Job: hold one end of the pin on which a lift chain's sheave turns, under the top beam of a forklift mast. Two hangers hold each sheave, and a truck has two sheaves, so 80 are needed a year.

From the pin's axis as datum:
- the beam's flat underside is 100 mm above; it is weldable steel
- the pin is 40 mm in diameter and must not turn
- sheave and shims fill 72 mm between the two hangers
- the mast rail's flange begins 80 mm outward from the sheave's middle.

The chain runs over the sheave, and both its ends pull down. With an off-centre load the pin carries 47 kN, shared by two hangers. The load comes with every lift. Both bores of a pair must line up well enough for the pin to slide through by hand.

Each hanger carries about 24 kN in plain tension, so a flat tab welded to the beam is enough. I laser-cut it from 15 mm S355, 90 mm wide, with a round end of 45 mm radius about the pin.

An M8 thread runs in from one edge to the bore, for a set screw that stops the pin turning. That makes the level of the pin's axis the weakest section: on the screw's side 25 × (15 − 8) mm leaves 175 mm², and half of the 24 kN gives 69 N/mm² there. The pin bears on 40 × 15 mm with 40 N/mm².

Welding would pull two finished bores out of line. The bore is therefore only roughed to 36 mm in the loose plate, and each pair is bored to 40 mm in one pass once it is on the beam. The outer face lies 51 mm from the sheave's middle, well clear of the rail.

CAD program (CadQuery, mm):

```python
"""Sheave hanger, as finished on the beam. The loose plate's bore is cut to 36 mm, not 40."""

import cadquery as cq

INNER_TOP = 4290
SHEAVE_Z = 4190
SHEAVE_PIN = 40
HANGER_T = 15

drop = INNER_TOP - SHEAVE_Z
bore = SHEAVE_PIN
thickness = HANGER_T
r = 45
set_screw = 8

plate = (
    cq.Workplane("XY")
    .moveTo(r, drop)
    .lineTo(-r, drop)
    .lineTo(-r, 0)
    .threePointArc((0, -r), (r, 0))
    .close()
    .moveTo(0, 0)
    .circle(bore / 2)
    .extrude(thickness)
)

if set_screw:
    plate = plate.cut(
        cq.Workplane("YZ", origin=(r, 0, thickness / 2)).circle(set_screw / 2).extrude(-r)
    )

result = plate
```
